A ring round a banjo's wooden rim takes the pull of the hooks that tighten the head, and lets sound out from behind. Datum: its upper seating face and the rim's axis; angles from the neck.

- Rim: 272 mm across below the face, 279.4 mm above. The step rests on the ring.
- 24 M4 hooks at radius 147.4, at ±12° and every 14.5° onward. Each pushes the ring up with 267 N through a nut 6.35 mm across flats.
- The neck's heel, 47 mm wide, fills everything beyond radius 148.5 at 0°.
- An 8 mm post stands on the face at radius 149.4, 180°. Its M4 bolt rises from a bracket 10 mm below the face.
- A wooden ledge, radius 163.5 to 167.2, supports the ring 3 mm below the face, under 150 N of arm load.
- Four 8 mm screw stems pass at radius 157.5, ±48.25° and ±164.25°.
- Sweat; gold-coloured neighbours. 2,000 a year.

The hooks pull about 9.4 mm outside the rim's step, so they try to roll the ring inside out: 6,400 N x 9.4/2π = 9,600 N·mm. A flat ring 14.7 mm wide and 4.5 mm thick (50 mm³) would see 190 MPa, far too much for zinc under constant load. A sleeve reaching 10 mm down the rim and a 4.5 mm bead above give the section depth.

Zinc die casting forms sleeve, bead, tail boss and 22 slots together, which suits 2,000 a year. The hub is 4.5 mm thick out to radius 151, enough to seat the nuts; outside it the web thins to 3 mm for the ledge. The slots, about 31 x 10.5 mm, lie between the hooks, have 3° of draft, and pass the screw stems. A gap 48 mm wide at its narrowest clears the heel.

The bore (272.6 mm) and the 4.5 mm hook holes are machined after casting. Polish, copper, nickel and gold finish it; the copper shields the zinc from the nickel bath. Zinc creeps, so slow dishing remains to be tested.

The part in FreeCAD (millimetres):

```python
"""Flange."""

import math

import FreeCAD as App
import Part
from FreeCAD import Vector

HEAD_R = 279.4 / 2
WAIST_R = 136
HOOP_R = 145.4
HOOKS, HOOK_FIRST, HOOK_PITCH, HOOK_R = 12, 12, 14.5, 147.4  # on each side, in degrees from the neck
HOOK_HOLE = 4.5
FLANGE_R, SLOT_R, SLOT_L, SLOT_W, SLOT_END = 166.5, 157.5, 31, 10.5, 7
FLANGE_T = 3
FLANGE_BORE, HUB_R, HUB_T, BEAD_R, BEAD_H, HEEL_GAP = WAIST_R + 0.3, 151, 4.5, 144.5, 4.5, 48
SLEEVE_R, SLEEVE_H, BOSS_D, BOSS_HOLE = 140, 10, 11, 5  # the sleeve keeps the hooks from dishing the flange
HOOK_ANGLES = [side * (HOOK_FIRST + HOOK_PITCH * i) for side in (1, -1) for i in range(HOOKS)]
SLOT_ANGLES = [side * (HOOK_FIRST + HOOK_PITCH * (i + 0.5)) for side in (1, -1) for i in range(HOOKS - 1)]
POST_D = 8
POST_Y = -HOOP_R - POST_D / 2
Z = Vector(0, 0, 1)


def spoke(angle, r):
    """A place on the pot, angle degrees from the neck, with y pointing outward."""
    turn = App.Rotation(Z, angle)
    return App.Placement(turn.multVec(Vector(0, r, 0)), turn)


def rounded_face(*corners):
    """A polygon; a corner (x, y, r) is rounded."""
    points = [Vector(0, c[0], c[1]) for c in corners]
    arcs, ends = [], []
    for i, corner in enumerate(corners):
        p = points[i]
        if len(corner) == 2:
            arcs.append(None)
            ends.append((p, p))
            continue
        r = corner[2]
        u = (points[i - 1] - p).normalize()
        v = (points[(i + 1) % len(points)] - p).normalize()
        half = u.getAngle(v) / 2
        bisector = (u + v).normalize()
        start = p + u * (r / math.tan(half))
        end = p + v * (r / math.tan(half))
        middle = p + bisector * (r / math.sin(half) - r)
        arcs.append(Part.Arc(start, middle, end).toShape())
        ends.append((start, end))
    edges = []
    for i, arc in enumerate(arcs):
        if arc:
            edges.append(arc)
        edges.append(Part.makeLine(ends[i][1], ends[(i + 1) % len(ends)][0]))
    return Part.Face(Part.Wire(edges))


def turned(*corners):
    """A section of (r, z) corners, revolved about z."""
    return rounded_face(*corners).revolve(Vector(0, 0, 0), Z, 360)


def wall_line(point, centre, low):
    """A line up a wall with 3 degrees of draft, from z = low to 1, leaning from point to centre."""
    inward = (centre - point).normalize()
    draft = math.tan(math.radians(3))
    bottom, top = [point + inward * ((z + HUB_T) * draft) + Vector(0, 0, z) for z in (low, 1)]
    return Part.makeLine(bottom, top)


def closed(walls, low):
    """A solid from a ring of walls between z = low and 1."""
    caps = []
    for z in (low, 1):
        rim = [e for w in walls for e in w.Edges if all(abs(v.Z - z) < 1e-6 for v in e.Vertexes)]
        caps.append(Part.Face(Part.Wire(Part.sortEdges(rim)[0])))
    return Part.Solid(Part.Shell(walls + caps))


def sweep(a, b):
    """Degrees counterclockwise from direction a to direction b."""
    return math.degrees(math.atan2(b.y, b.x) - math.atan2(a.y, a.x)) % 360


def flange_holes():
    return [spoke(a, HOOK_R).Base for a in HOOK_ANGLES]


def flange_slots():
    end = (SLOT_L - SLOT_END) / 2
    sag = end ** 2 / (2 * SLOT_R)
    right, left = Vector(end, -sag, 0), Vector(-end, -sag, 0)
    middles, meets = [], []
    for side in (1, -1):
        circle = Part.Circle(Vector(-end - 2, -sag, 0), Vector(0, side * SLOT_W / 2, 0), Vector(end + 2, -sag, 0))
        centre, r = circle.Center, circle.Radius
        to_end = right - centre
        d = to_end.Length
        angle = math.atan2(to_end.y, to_end.x)
        angle += side * math.acos((r ** 2 + d ** 2 - (SLOT_END / 2) ** 2) / (2 * r * d))
        middles.append(centre)
        meets.append(centre + Vector(r * math.cos(angle), r * math.sin(angle), 0))
    upper, lower = meets
    corners = [upper, Vector(-upper.x, upper.y, 0), Vector(-lower.x, lower.y, 0), lower]
    centres = [middles[0], left, middles[1], right]  # of the arc that follows each corner

    low = -FLANGE_T - 0.5
    walls = []
    for i, (corner, centre) in enumerate(zip(corners, centres)):
        following = corners[(i + 1) % 4]
        line = wall_line(corner, centre, low)
        walls.append(line.revolve(centre, Z, sweep(corner - centre, following - centre)))
        # the draft rounds the inward corners
        walls.append(line.revolve(corner, Z, sweep(centre - corner, centres[i - 1] - corner)))
    slot = closed(walls, low)
    return [slot.transformed(spoke(a, SLOT_R).toMatrix()) for a in SLOT_ANGLES]


def heel_cut():
    r = 2
    x, y = (HEEL_GAP + 0.5) / 2 - r, 40 / 2 - r
    middle = Vector(0, BEAD_R + 20, 0)
    centres = [middle + Vector(*c) for c in ((x, y, 0), (-x, y, 0), (-x, -y, 0), (x, -y, 0))]
    outward = [Vector(1, 0, 0), Vector(0, 1, 0), Vector(-1, 0, 0), Vector(0, -1, 0)]
    walls = []
    for i, centre in enumerate(centres):
        j = (i + 1) % 4
        walls.append(wall_line(centre + outward[i] * r, centre, -HUB_T).revolve(centre, Z, 90))
        walls.append(wall_line(centre + outward[j] * r, centre, -HUB_T).extrude(centres[j] - centre))
    return closed(walls, -HUB_T)


def hole(x, y, d):
    return Part.makeCylinder(d / 2, SLEEVE_H + BEAD_H + 1, Vector(x, y, -SLEEVE_H - 1))


bead = HEAD_R + 0.4
body = turned(
    (FLANGE_BORE, 0), (bead, 0, 0.4), (bead + 0.3, BEAD_H), (BEAD_R - 1, BEAD_H, 2.5), (BEAD_R - 0.6, 0, 0.5),
    (FLANGE_R, 0), (FLANGE_R - 0.1, -FLANGE_T), (HUB_R + 0.8, -FLANGE_T, 0.5), (HUB_R, -HUB_T, 0.8),
    (SLEEVE_R + 0.3, -HUB_T, 1), (SLEEVE_R, -SLEEVE_H), (FLANGE_BORE, -SLEEVE_H),
)

boss = Part.makeCone(BOSS_D / 2 - 0.3, BOSS_D / 2, SLEEVE_H, Vector(0, POST_Y, -SLEEVE_H))
body = body.fuse(boss).removeSplitter()
boss_root = App.BoundBox(
    -BOSS_D / 2, POST_Y - BOSS_D / 2, -HUB_T - 0.1,
    BOSS_D / 2, POST_Y + BOSS_D / 2, -FLANGE_T + 0.1,
)
body = body.makeFillet(0.35, [e for e in body.Edges if boss_root.isInside(e.CenterOfMass)])

holes = [hole(0, POST_Y, BOSS_HOLE)] + [hole(p.x, p.y, HOOK_HOLE) for p in flange_holes()]
result = body.cut(flange_slots()).cut(heel_cut()).cut(holes).removeSplitter()
Part.show(result)
```
